The piston of a tonearm's cueing lift: a cam pushes it up, a spring returns it, and thick fluid slows it. Heights are from the underside of the arm's deck.

- The cam's surface is at 3.9 mm lowered and 5.85 mm raised, with a peak of 6.0 mm between.
- The guide is a 5.00 mm bore from 7.4 to 14.3 mm, filled with silicone fluid of 300,000 cSt.
- Round the guide's lower end sits a spring, 7.9 mm inside and 8.8 mm outside, in a 10 mm pocket. It must push the piston down.
- The lift bar's hub has a 5 mm bore and lies from 15 to 18.7 mm when lowered. An M2 set screw at 16.85 mm grips the piston.

About 1 N drives it down from the raised position. The stylus lands after the first 0.95 mm, which should take 1 to 3 s. 3,000 a year.

Speed of descent depends on the gap in the guide, so that is settled first. At 4.96 mm the piston leaves 0.02 mm all round. Over the 6.9 mm guide the fluid drags with 291 Pa s × 107 mm² / 0.02 mm = 1.6 N for each mm/s. Driven by 1 N it sinks at 0.64 mm/s, and 0.95 mm takes 1.5 s.

A gap this small needs a turned diameter. Brass turns cleanly and runs well on a metal cam, so the piece is turned from brass bar in one with its foot.

The foot is 8.8 mm across, as wide as the spring that presses on it, and free in the 10 mm pocket. It is 1 mm thick, so at the cam's peak its top is at 7.0 mm, still 0.4 mm below the guide.

The stem ends at 18.1 mm, well past the set screw and 0.6 mm below the bar's top. A small chamfer leads it into the guide and the hub.

CAD program (CadQuery, mm):

```python
"""Lift piston, foot down. Z = 0 is the foot's underside, 3.9 mm above the deck's underside when lowered."""

import cadquery as cq

CAM_D = 6
BAR_Z = 15
BAR_T = 3.7
PISTON_D = 5
PISTON_FOOT = 8.8
CAM_LOW = 0.9
PISTON_Z = CAM_D / 2 + CAM_LOW

r, foot, top = PISTON_D / 2 - 0.02, PISTON_FOOT / 2, BAR_Z + BAR_T - 0.6 - PISTON_Z

result = (
    cq.Workplane("XZ")
    .polyline([(0, 0), (foot, 0), (foot, 1), (r, 1), (r, top - 0.3), (r - 0.2, top), (0, top)])
    .close()
    .revolve(360, (0, 0), (0, 1))
)
```
